At the rear end of a 200 V motor's stator, this piece keeps twelve needle-wound coils off the steel and carries the board that joins them. From the stack's end face as datum, the stack has twelve teeth 3.6 mm wide, a 28 mm bore, slots out to 23.6 mm radius and two 1.5 mm holes at 24.6 mm radius, at 90° and 270°; film liners stand 2.4 mm out of the slots. The end turns rise to 5.5 mm. The ring-shaped board, 52.6 mm outside and 1.6 mm thick, has 2 mm holes at 24.25 mm radius, at 30°, 120°, 210° and 330°, and must clear the coils. The motor housing's bore is 54.1 mm. The need is 1,500 a year.

The wire pulls on every edge during winding and the piece sits against warm copper, so I mould it in flame-retardant PBT with 30 % glass.

A 2.5 mm plate caps the teeth; its thickness is the creepage path from coil to steel. Its bridges are as wide as the teeth, so the liners run up through the openings and stop under the wall and lips. Two 1.4 mm pegs set its angle on the stack.

At the bore, twelve lips 5.4 mm wide keep the coils from sliding off their teeth. Outside, a ring wall from 23.2 to 25.3 mm radius holds the end turns back and rises to 7.5 mm, which seats the board 2 mm above the copper. Four 1.8 mm pegs pass through the board and are staked hot to 3.2 mm heads. Their uneven spacing lets the board go on one way only.

The part in FreeCAD (millimetres):

```python
"""Terminal insulator. The rear insulator: its pegs pass through the winding board and are staked hot."""

import math
import FreeCAD as App
import Part
from FreeCAD import Vector

SLOTS = 12
STATOR_BORE = 28
TOOTH_W = 3.6
TOOTH_TO = 22.9
SLOT_R = 23.6
INSULATOR_D, INSULATOR_T = 51, 2.5  # its thickness is the creepage from a coil to the stack
INSULATOR_PEG_D, INSULATOR_PEG_L, INSULATOR_PEG_R = 1.4, 2, 24.6
FENCE_IN, FENCE_OUT, FENCE_H = 23.2, 25.3, 5.5  # the wall round the end turns
LIP_FROM, LIP_TO, LIP_W = 15.2, 17, 5.4  # the lip that keeps a coil on its tooth
BOARD_T = 1.6
BOARD_SEAT_H = 7.5  # the rear insulator's wall carries the winding board
STAKE_D, STAKE_R, STAKE_ANGLES = 1.8, 24.25, (30, 120, 210, 330)  # the board goes on one way only
STAKE_HEAD_D = 3.2
STAKE_HEAD_H = 0.7


def polar(radius, angle):
    return radius * math.cos(math.radians(angle)), radius * math.sin(math.radians(angle))


def circle_of(pcd, count, start=0):
    return [polar(pcd / 2, start + k * 360 / count) for k in range(count)]


HALF_PITCH = 180 / SLOTS


def on_tooth(along, beside):
    """A point in a slot about +x, measured along the tooth above it and from that tooth's middle."""
    (x, y), (u, v) = polar(along, HALF_PITCH), polar(beside, HALF_PITCH - 90)
    return x + u, y + v


def both_sides(upper, apex):
    return [*[(x, -y) for x, y in upper], (apex, 0), *upper[::-1]]


def outline(points, z=0):
    corners = [Vector(x, y, z) for x, y in points]
    return Part.makePolygon(corners + corners[:1])


def prism(points, height):
    return Part.Face(outline(points)).extrude(Vector(0, 0, height))


def around(shape, start=0):
    return [shape.rotated(Vector(0, 0, 0), Vector(0, 0, 1), start + k * 360 / SLOTS) for k in range(SLOTS)]


INSULATOR_PEGS = circle_of(2 * INSULATOR_PEG_R, 2, 90)
STAKES = [polar(STAKE_R, angle) for angle in STAKE_ANGLES]
TAPER = math.tan(math.radians(1))


def make_slot_insulator(fence=FENCE_H):
    """Caps the teeth at the stack's end, z = 0; the liners run through it and stop under its wall and lips."""
    bore = prism(circle_of(2 * LIP_FROM / math.cos(math.radians(HALF_PITCH)), SLOTS, HALF_PITCH), INSULATOR_T)
    slot = prism(both_sides([on_tooth(along, TOOTH_W / 2) for along in (STATOR_BORE / 2, TOOTH_TO)], SLOT_R), INSULATOR_T)
    insulator = Part.makeCylinder(INSULATOR_D / 2, INSULATOR_T).cut(bore)
    for cutter in around(slot, HALF_PITCH):
        insulator = insulator.cut(cutter)

    pegs = [
        Part.makeCone(INSULATOR_PEG_D / 2 - 0.1, INSULATOR_PEG_D / 2, INSULATOR_PEG_L, Vector(x, y, -INSULATOR_PEG_L))
        for x, y in INSULATOR_PEGS
    ]

    height = fence - INSULATOR_T
    base = Vector(0, 0, INSULATOR_T)
    wall = Part.makeCone(FENCE_OUT, FENCE_OUT - height * TAPER, height, base).cut(
        Part.makeCone(FENCE_IN, FENCE_IN + height * TAPER, height, base)
    )

    sections = []
    for z in (INSULATOR_T, FENCE_H):
        inset = (z - INSULATOR_T) * TAPER
        x0, x1, y = LIP_FROM + inset, LIP_TO - inset, LIP_W / 2 - inset
        sections.append(outline([(x0, -y), (x1, -y), (x1, y), (x0, y)], z))
    lip = Part.makeLoft(sections, True, True)

    return insulator.multiFuse([*pegs, wall, *around(lip)]).removeSplitter()


staked = True

stakes = []
for x, y in STAKES:
    seat = Vector(x, y, BOARD_SEAT_H)
    if staked:
        stakes.append(Part.makeCylinder(STAKE_D / 2, BOARD_T, seat))
        stakes.append(Part.makeCylinder(STAKE_HEAD_D / 2, STAKE_HEAD_H, seat + Vector(0, 0, BOARD_T)))
    else:
        stakes.append(Part.makeCone(STAKE_D / 2, STAKE_D / 2 - 0.05, BOARD_T + STAKE_HEAD_H * (STAKE_HEAD_D / (STAKE_D - 0.1)) ** 2, seat))

result = make_slot_insulator(BOARD_SEAT_H).multiFuse(stakes).removeSplitter()
Part.show(result)
```
